A rover's two legs hang on the ends of one cross tube. This part closes a tube end and carries the leg's plate. Datum: the tube's end face, outward positive.

- Tube 25 mm outside and 21 mm inside, with a vertical 4.1 mm hole through both walls 9 mm in from the end.
- Leg plate 4 mm thick, its inner face 2 mm beyond the tube. It has an 8 mm centre hole, four 3.4 mm holes at ±5.3 by ±5.3 mm, and a reamed 3.03 mm dowel hole 7.5 mm below centre.
- The leg must come off and return to the same angle.
- At first assembly the leg is trued on the floor by at least 0.5 mm at a wheel 191 mm away, then locked for good.
- Loads: 12 N m about the tube's axis and 14 N m of bending.
- Four a year, for indoor use.

Two joints meet here. The one to the tube is set once and stays; the one to the plate must repeat. The body is turned from 6061 bar, then drilled, tapped and reamed.

The spigot is 20.8 mm across and 16 mm long, so a 0.1 mm gap all round is left for retaining compound. An M4 thread crosses it for a bolt through the tube. The bolt has 0.05 mm of play either way at 12.5 mm radius, which lets the leg turn ±0.2°, or about 0.8 mm at the wheel, while the bond cures. Then 12 N m puts only about 1.2 MPa on the bond.

A 2 mm collar meets the plate and a 7.95 mm pilot centres it. Four M3 threads hold it; in bending the upper pair sees about 340 N each. A 3 mm dowel, pressed 4 mm deep, brings the leg back to its angle, but only if the play is taken up the same way each time. The plate has 0.025 mm of play either way on the pilot and 0.015 mm on the dowel; at 7.5 mm radius that lets the leg turn ±0.3°, or about 1 mm at the wheel. So at first assembly and at every return, the wheel is pushed up until the plate stops against the dowel, and the four screws are tightened with it held there.

CAD program (CadQuery, mm):

```python
"""Rocker stub."""

import cadquery as cq

PITCH = {2.5: 0.45, 3: 0.5, 4: 0.7, 5: 0.8, 6: 1, 8: 1}
LEAD_IN = 0.4
LEG_PLATE_T = 4
CROSS_D, CROSS_WALL = 25, 2
STUB_SPIGOT, STUB_COLLAR, STUB_PILOT, STUB_SCREWS, STUB_BOLT = 16, 2, 8, 10.6, 9  # the stub in either end of the cross tube
STUB_DOWEL, STUB_DOWEL_SEAT, STUB_DOWEL_AT = (3, 8), 2.98, (0, -7.5)  # clocks the rocker plate


def blind_hole(d, depth, core, deep, mouth=0):
    """A hole down from the origin, with its drill point; mouth is the diameter of a 90 degree countersink."""
    top = [(mouth / 2, 0), (d / 2, -(mouth - d) / 2)] if mouth else [(d / 2, 0)]
    return (
        cq.Workplane("XZ")
        .polyline([(0, 0), *top, (d / 2, -depth), (core / 2, -depth), (core / 2, -deep), (0, -deep - 0.3 * core)])
        .close()
        .revolve(360, (0, 0, 0), (0, 1, 0))
    )


STUB_D = CROSS_D - 2 * CROSS_WALL - 0.2  # retaining compound fills the gap, and cures while the rover stands on all six wheels
STUB_DOWEL_IN = STUB_DOWEL[1] - LEG_PLATE_T
STUB_TOP = STUB_COLLAR + LEG_PLATE_T
PILOT_R = (STUB_PILOT - 0.05) / 2

# spigot, collar and pilot
stub = (
    cq.Workplane("XZ")
    .polyline([
        (0, -STUB_SPIGOT),
        (STUB_D / 2 - 1, -STUB_SPIGOT),
        (STUB_D / 2, -STUB_SPIGOT + 1),
        (STUB_D / 2, 0),
        (CROSS_D / 2, 0),
        (CROSS_D / 2, STUB_COLLAR - 0.2),
        (CROSS_D / 2 - 0.2, STUB_COLLAR),
        (PILOT_R, STUB_COLLAR),
        (PILOT_R, STUB_TOP - LEAD_IN),
        (PILOT_R - LEAD_IN, STUB_TOP),
        (0, STUB_TOP),
    ])
    .close()
    .revolve(360, (0, 0, 0), (0, 1, 0))
)

# tapped M3 holes for the rocker plate's screws
screw_hole = blind_hole(3, 9, 3 - PITCH[3], 9 + 2 * PITCH[3])
for i in (-1, 1):
    for j in (-1, 1):
        stub = stub.cut(screw_hole.translate((i * STUB_SCREWS / 2, j * STUB_SCREWS / 2, STUB_COLLAR)))

# tapped M4 hole across the spigot
stub = stub.cut(cq.Workplane("XZ", origin=(0, 0, -STUB_BOLT)).circle(4 / 2).extrude(STUB_D / 2, both=True))

# reamed and countersunk dowel hole
dowel_core = round((STUB_DOWEL_SEAT - 0.2) * 20) / 20
dowel_hole = blind_hole(STUB_DOWEL_SEAT, STUB_DOWEL_IN, dowel_core, STUB_DOWEL_IN + 0.6, mouth=STUB_DOWEL[0] + 0.6)
stub = stub.cut(dowel_hole.translate((*STUB_DOWEL_AT, STUB_COLLAR)))

result = stub
```
